This panel closes one side of a benchtop robot's cabinet and hides the arms that swing its door. Two a robot, left and right, 300 a year.

Positions are from the cabinet's centre plane (x), front (y) and bench (z), in mm.

- Four 14 mm spacers carry it. Their ends lie at x = 498, at y/z 150/300, 540/300, 244/642 and 603/600, each with an M5 thread.
- In front, the door ends at y = 100, the corner cover at y = 102.
- At the rear, the back cover's face lies at y = 620 and its edge at x = 446.
- The roof's top is at z = 830, the floor plate's underside at z = 37. The roof's edge is at x = 469 behind y = 440, the floor plate's at x = 468.
- The door arms, at x = 455.8 to 463.8, cross the front edge and rise past the top edge. Gas springs inside reach x = 481, and a motor 42 mm square, centred at y/z 590/710, reaches x = 490.

It bears its own weight, a wiping hand and a little of the open door's push: the spacer at 244/642 is also the door's stop. The gas springs press the lower arm up against it with up to about 35 N, 18 mm from its frame end, and the cover holds the other end. The outside gets 70% ethanol and should have no holes where liquid collects.

A large, lightly loaded panel, 300 times a year, suits sheet: 5052 aluminium, 2 mm thick, laser cut, bent and powder coated. It measures 516 x 795 mm and starts 2 mm behind the door's neighbour, the corner cover.

All four edges fold inward, which stiffens the flat face. The front, top and bottom flanges are 30 mm deep and end at x = 470, so the door arms pass with 6 mm to spare. The rear flange is 53 mm deep. It reaches x = 447 and leaves a 1 mm gap beside the back cover.

Each flange stops where the next bend begins, so the corners stay open and no two bends run into each other. All bends have the same 2 mm inside radius.

The face has no holes. The spacers' threads are reached by studs welded to the inside before painting. Top and bottom are alike, so one shape serves both sides when turned over. The studs are not alike about mid-height, so left and right covers are welded as a mirrored pair and can't be exchanged afterwards.

The part in OpenSCAD (millimetres):

```openscad
// Side cover. Its outer face (x = 500 in the cabinet) lies on z = 0 and
// its flanges point to +z. Here x is the cabinet's y, from the front,
// and y runs along the height from the middle, 432.5 above the bench.

$fn = 96;

SIDES = [-1, 1];
HALF = 500;
DEPTH = 620;
HEIGHT = 830;
WRAP = 102;
T = 2;     // sheet thickness
BEND = 4;  // outside bend radius
INNER = 434;
PLATE = 8;
LAP_X = INNER + 1.5 * PLATE;
SKIRT_Z = 35;
SLOT_X = 470;
eps = 0.01;

front = WRAP + 2;
h = (HEIGHT - SKIRT_Z) / 2;
lip = HALF - SLOT_X;

module block(xs, ys, zs) {
    translate([xs[0], ys[0], zs[0]])
        cube([xs[1] - xs[0], ys[1] - ys[0], zs[1] - zs[0]]);
}

// A square bend of inside radius t and its flange, centred along y,
// with the outside corner on the y axis and the sheet towards +x.
module flange(length, height, t = T) {
    rotate([90, 0, 0])
        linear_extrude(height = length, center = true) {
            intersection() {
                translate([2 * t, 2 * t])
                    difference() {
                        circle(2 * t);
                        circle(t);
                    }
                square(2 * t);
            }
            translate([0, 2 * t])
                square([t, height - 2 * t]);
            // overlap with the sheet
            translate([2 * t, 0])
                square([eps, t]);
        }
}

union() {
    block([front + BEND, DEPTH - BEND], [BEND - h, h - BEND], [0, T]);
    translate([front, 0, 0])
        flange(2 * (h - BEND), lip);
    translate([DEPTH, 0, 0])
        rotate([0, 0, 180])
            flange(2 * (h - BEND), HALF - LAP_X - 1);
    for (s = SIDES)
        translate([(front + DEPTH) / 2, s * h, 0])
            rotate([0, 0, -s * 90])
                flange(DEPTH - front - 2 * BEND, lip);
}
```
